Needed: the belt pulley on the ball screw of an electric cylinder, 120 a year.

It turns one to one with a pulley 245 mm away, on a stock HTD 966-14M belt, 68 wide. Torque is 420 N m in both directions, the top speed is 333 rpm, and the joint to the shaft must have no play.

Datum is the shaft's 60 mm shoulder, on which the pulley stops. Behind it the shaft is 54.97 mm and 63 long. A keyless locking assembly, 55 x 85 x 41, grips it; its eight M8 heads stand 8 mm out at the rear and are tightened from there.

Two side flanges, 156 outside, 90 inside and 4 thick, keep the belt on. Each has six M5 x 12 countersunk screws on a 110 circle. The belt room is 160 wide; it begins 6 mm ahead of the shoulder and ends 83 behind it. It is dry.

The belt fixes the tooth count: (966 - 2 × 245) / 14 = 34. The pitch diameter is 151.5 mm and the outside 148.7. Belt pull is 420 / 0.0758 = 5.5 kN.

The body is turned from C45, and the round grooves are milled. Its 72 mm width gives the belt 2 mm at each side. With both flanges on it fits between the room's walls.

A recess 85 mm in diameter and 54 deep, from the rear, takes the locking assembly. The assembly sits 12 mm in, so its screw heads stay inside the pulley. The last 18 mm keep a 55 mm bore, which centres the pulley on the shaft while the screws are tightened. There is no keyway, so reversing torque has no gap to work in.

Each end has six M5 threads, 11 deep. Their 110 mm circle lies midway between the recess and the groove bottoms, with about 10 mm of steel on each side.

The model, in build123d:

```python
"""Screw pulley. Its rear face lies on z = 0; the face that stops on the shaft's shoulder is at z = 72."""

import math
from build123d import *

EDGE, LEAD_IN = 0.5, 1
PITCH = {4: 0.7, 5: 0.8, 6: 1, 8: 1.25, 10: 1.5, 12: 1.75}
BELT_PITCH = 14
PULLEY_TEETH = 34
BELT_LAND = 1.4
TOOTH_DROP = 1.6
PULLEY_PD = PULLEY_TEETH * BELT_PITCH / math.pi
PULLEY_D = PULLEY_PD - 2 * BELT_LAND
PULLEY_W, GROOVE_R, GROOVE_TIP = 72, 4.9, 1.2
SHAFT_END_D = 55
LOCKER_D = 85
LOCKER_L = 41
LOCKER_Z = 12
RECESS_DEPTH = LOCKER_Z + LOCKER_L + 1
RIM_CIRCLE = 110
RIM_COUNT = 6
RIM_THREAD = 11


def half_section(*corners):
    """The half section of a turned piece. A corner is (diameter, z) or (diameter, z, chamfer)."""
    with BuildSketch(Plane.XZ) as section:
        Polygon(*[(d / 2, z) for d, z, *_ in corners], align=None)
        for d, z, size in [corner for corner in corners if len(corner) == 3]:
            chamfer(vertices().sort_by_distance((d / 2, z, 0))[0], size)
    return section.sketch


def circle_points(d, count, start=0):
    return [polar(d / 2, start + 360 * k / count) for k in range(count)]


def polar(r, angle):
    return r * math.cos(math.radians(angle)), r * math.sin(math.radians(angle))


def on_front(z, points):
    """Places on a face that looks along +z: what is put there points into the face."""
    return [Pos(x, y, z) for x, y in points]


def on_back(z, points):
    return [Pos(x, y, z) * Rot(180, 0, 0) for x, y in points]


def tap_drill(m, pitch=None):
    return round(m - (pitch or PITCH[m]) + 0.01, 1)


def tap_drill_depth(m, depth, pitch=None):
    return depth + math.ceil(3 * (pitch or PITCH[m]))


def stepped_hole(*steps):
    """A cutter along -z from its face: (diameter, depth) for each step."""
    with BuildPart() as hole:
        for d, depth in steps:
            Cylinder(d / 2, depth, align=(Align.CENTER, Align.CENTER, Align.MAX))
    return hole.part


def tapped_hole(m, depth):
    return stepped_hole((m, depth), (tap_drill(m), tap_drill_depth(m, depth)))


def pulley_outline():
    """Round-tooth grooves; one of them lies on +x."""
    with BuildSketch() as outline:
        Circle(PULLEY_D / 2)
        with PolarLocations(PULLEY_D / 2 - TOOTH_DROP + GROOVE_R, PULLEY_TEETH):
            SlotCenterToCenter(2 * GROOVE_R, 2 * GROOVE_R, mode=Mode.SUBTRACT)
        fillet([v for v in vertices() if math.hypot(v.X, v.Y) > PULLEY_D / 2 - 0.01 and abs(v.Y) > 0.01], GROOVE_TIP)
    return outline.sketch


RIM_POINTS = circle_points(RIM_CIRCLE, RIM_COUNT)


def make_drive_pulley():
    with BuildPart() as pulley:
        extrude(pulley_outline(), PULLEY_W)
        revolve(half_section((0, 0), (LOCKER_D + 2 * LEAD_IN, 0), (LOCKER_D, LEAD_IN), (LOCKER_D, RECESS_DEPTH), (SHAFT_END_D, RECESS_DEPTH), (SHAFT_END_D, PULLEY_W - EDGE),
                             (SHAFT_END_D + 2 * EDGE, PULLEY_W), (0, PULLEY_W)), mode=Mode.SUBTRACT)
    return pulley.part


with BuildPart() as pulley:
    add(make_drive_pulley())
    with Locations(*on_back(0, RIM_POINTS), *on_front(PULLEY_W, RIM_POINTS)):
        add(tapped_hole(5, RIM_THREAD), mode=Mode.SUBTRACT)

result = pulley.part
```
